A toothed belt, 25 mm wide and 2 mm thick, slides along an aluminium beam with pallets on it. Something must lie between the two.

- The belt's underside runs 3 mm above the beam's top, at 300 mm/s in both directions. It must not wander sideways, and only the belt may touch the pallet.
- The beam is 896 mm long. Its top has a dovetail groove, 3 mm deep, 30 mm wide at the floor and 26 at the mouth, with one M3 thread in the middle of its length.
- A pulley turns the belt beyond one end of the beam. At the other end a roller of 30 mm diameter does, its axis 9 mm beyond the end and 15 mm below the belt's underside, so it reaches 6 mm into a notch in the beam. Tensioning shifts it by up to 2 mm either way.
- Pulley and roller have no flanges. Their housings leave the belt a width of 28 mm.
- A guide rail beside the belt leaves room up to 15.2 mm from the middle and 4.5 mm above the beam's top.
- Load: a 30 kg pallet, 600 mm long, on two such strips.
- Dry hall, 10 to 35 °C. Yearly need: 40.

Load hardly matters: half a pallet on 600 × 25 mm of belt is 0.01 MPa. Friction does, since the motor has to overcome it, so I choose polyethylene. It comes as a profile in this section and only needs sawing, countersinking and a lead-in at its ends.

The foot fills the dovetail with 0.2 mm of play a side, so the strip can be pushed in from the end. Above it, two lips stand 1.2 mm over the running face, 25.6 mm apart, and keep the belt in its track with 0.3 mm a side. They end 0.8 mm below the belt's top, so the pallet never rubs on them. The outside is 30 mm wide and fits under the guide rail.

Polyethylene grows by about 0.2 mm per metre and degree. From the middle that is some 2 mm each way over 25 degrees. One M3 screw therefore holds the strip at mid-length, sunk 1.5 mm below the belt, and at 880 mm long it ends 8 mm short of the beam at each end. The roller leaves its foot 5 mm of room, or 3 mm when shifted fully inward, which is still enough for the growth.

The belt can come off the pulley or the roller up to 1.5 mm to one side, but the lips give it only 0.3 mm, so it could strike a square lip's end and fray or climb it. The inner faces of both lips are therefore flared at both ends, by 1.5 mm a side over the last 10 mm. A belt that arrives 1.5 mm off the middle then clears the lip's end by 0.3 mm, or by 0.1 mm if the foot has moved over by its play. The lips are still 0.7 mm thick there.

The model, in build123d:

```python
"""Wear strip, as it lies in the beam: x from the middle of its length, z from the beam's underside, 80 mm below its top."""

from dataclasses import dataclass
from build123d import *

ZN = (0, 0, -1)
CUT = Mode.SUBTRACT
CLEARANCE = {3: 3.4, 4: 4.5, 5: 5.5, 6: 6.6, 8: 9, 10: 11}
beam_l = 896
beam_h = 80
belt_w = 25
belt_z = 83


@dataclass(frozen=True)
class Bore:
    """A hole from its mouth. kind: drilled, flat (flat-bottomed), reamed or tapped; core: how deep the drill before a tap or reamer goes."""
    at: tuple
    along: tuple
    d: float
    depth: float
    through: bool = False
    kind: str = "drilled"
    pitch: float = 0
    core: float = 0
    head_d: float = 0
    head_depth: float = 0
    sink_d: float = 0

    @property
    def drill_d(self):
        return {"tapped": round(self.d - self.pitch + 0.01, 1), "reamed": round(self.d - 0.2, 1)}.get(self.kind, self.d)

    def point(self, depth):
        return Vector(self.at) + Vector(self.along) * depth


def rod(d, at, along, length, mode=Mode.ADD):
    with Locations(Plane(origin=at, z_dir=along)):
        Cylinder(d / 2, length, align=(Align.CENTER, Align.CENTER, Align.MIN), mode=mode)


def prism(plane, corners, length, mode=Mode.ADD, radius=0):
    with BuildSketch(plane) as sketch:
        Polygon(*corners, align=None)
        if radius:
            fillet(sketch.vertices(), radius)
    extrude(sketch.sketch, length, dir=plane.z_dir, mode=mode)


def both_halves(corners):
    """A symmetric outline from its right half."""
    return [*corners, *[(-u, v) for u, v in reversed(corners)]]


def every(holes):
    return [hole for group in holes.values() for hole in group]


def drill(holes):
    for hole in every(holes):
        rod(hole.d, hole.at, hole.along, hole.depth, CUT)
        if hole.core > hole.depth:
            rod(hole.drill_d, hole.at, hole.along, hole.core, CUT)
        if hole.head_d:
            rod(hole.head_d, hole.at, hole.along, hole.head_depth, CUT)
        if hole.sink_d:
            lead_in(hole.d, hole.at, hole.along, (hole.sink_d - hole.d) / 2)


def lead_in(d, at, along, size=0.5):
    with Locations(Plane(origin=at, z_dir=along)):
        Cone(d / 2 + size, d / 2 - 0.2, size + 0.2, align=(Align.CENTER, Align.CENTER, Align.MIN), mode=CUT)


wear_z = beam_h - 3
wear_sunk = 1.5
dovetail = [(15, wear_z), (13, beam_h), (13, belt_z)]
lip_y, lip_z, belt_play = 15, belt_z + 1.2, 0.3  # the wear strip's lips keep the belt in its track
wear_section = both_halves([*[(y - 0.2, z) for y, z in dovetail[:2]], (lip_y, beam_h + 0.4), (lip_y, lip_z), (belt_w / 2 + belt_play, lip_z), (belt_w / 2 + belt_play, belt_z)])
wear_l = beam_l - 16  # screwed in the middle, and free to grow at both ends
flare_l, flare = 10, 1.5  # the lips' lead-in takes in a belt that comes off pulley or roller to one side
wear_holes = {"screw": [Bore((0, 0, belt_z), ZN, CLEARANCE[3], belt_z - wear_z, True, sink_d=2.24 * 3 + 2 * wear_sunk)]}

with BuildPart() as piece:
    prism(Plane.YZ.offset(-wear_l / 2), wear_section, wear_l)
    end, edge = wear_l / 2, belt_w / 2 + belt_play
    prism(Plane.XY.offset(belt_z), both_halves([(end - flare_l, -edge), (end, -edge - flare), (end, edge + flare), (end - flare_l, edge)]), 2 * (lip_z - belt_z), CUT)
    drill(wear_holes)

result = piece.part
```
